- Joins a forearm shaft to a wrist shaft that plugs in endwise.
- Datum: the end of the forearm shaft; forward is toward the wrist.
- Forearm shaft: Ø17, solid, hardened, plain at this end. A bearing on it ends 19 mm behind the datum.
- Wrist shaft: external involute spline, module 0.8, 18 teeth, pressure angle 20°, tip Ø16, from 2 to 18 forward. Its Ø17 shank begins at 29.
- Both turn inside a hollow shaft with a Ø28 bore, from 19 behind to 24 forward. That shaft turns at another speed.
- 20 N m peak, 7 continuous, reversing, at 2,030 rpm, greased.
- It must stay on the forearm shaft when the wrist is pulled off.
- 60 pieces each year.

With a Ø28 room there is no space for a key and screw outside a 17 mm shaft. The coupling is pressed on and has no other fastening.

Ø26 outside leaves 1 mm all round. The bore is Ø16.96, ground, and grips 18 mm of shaft. An interference of 0.04 mm gives about 139 MPa. At friction 0.12 it holds 0.12 × 139 × π × 17² × 18 / 2, or about 135 N m, well over six times the peak. It also stays put when the wrist is drawn off.

The front 20 mm carry the spline, which covers the whole 16 mm of the wrist shaft's teeth. The spline's roots reach Ø16.3, less than the shaft's bore, so the broach passes straight through and needs no relief.

I turn it from 42CrMo4, which stands the press's hoop stress in a 4.5 mm wall. It is 38 mm long and leaves 1 mm to the bearing behind.

CAD program (CadQuery, mm):

```python
"""Inner coupling. z runs forward; the datum, the forearm shaft's end, lies at z = 1074."""

import math
import cadquery as cq

BREAK = 0.5
PRESS = 0.04


def polar(radius, angle):
    return radius * math.cos(math.radians(angle)), radius * math.sin(math.radians(angle))


SHAFT = 17
SHAFT_END = 1074
SPLINE_MODULE = 0.8
SPLINE_TEETH = 18
OUTSIDE = 26
BORE = 14
LOW, HIGH = 1056, 1094


def half_tooth(module, teeth, radius):
    """Half the angle that a 20 degree involute tooth takes at a radius."""
    pitch, pressure = module * teeth / 2, math.radians(20)
    roll = math.acos(min(pitch * math.cos(pressure) / radius, 1))
    return math.degrees(math.pi * module / 2 / (2 * pitch) + math.tan(pressure) - pressure - math.tan(roll) + roll)


def spline_outline(module, teeth, bore):
    """The corners of a coupling's broach, whose teeth stand on a core a little under the bore."""
    core = bore / 2 - 0.1
    radii = (core, module * (teeth + 0.9) / 2, module * (teeth + 2.4) / 2)
    return [
        polar(r, 360 * k / teeth + side * half_tooth(module, teeth, r))
        for k in range(teeth)
        for side in (-1, 1)
        for r in radii[::-side]
    ]


shaft_seat = (
    cq.Workplane("XY", origin=(0, 0, LOW))
    .circle((SHAFT - PRESS) / 2)
    .extrude(SHAFT_END - LOW)
)
broach = (
    cq.Workplane("XY", origin=(0, 0, SHAFT_END))
    .polyline(spline_outline(SPLINE_MODULE, SPLINE_TEETH, BORE))
    .close()
    .extrude(HIGH - SHAFT_END)
)

result = (
    cq.Workplane("XY", origin=(0, 0, LOW))
    .circle(OUTSIDE / 2)
    .circle(BORE / 2)
    .extrude(HIGH - LOW)
    .cut(shaft_seat)
    .faces("<Z or >Z")
    .edges()
    .chamfer(BREAK)
    .cut(broach)
)
```
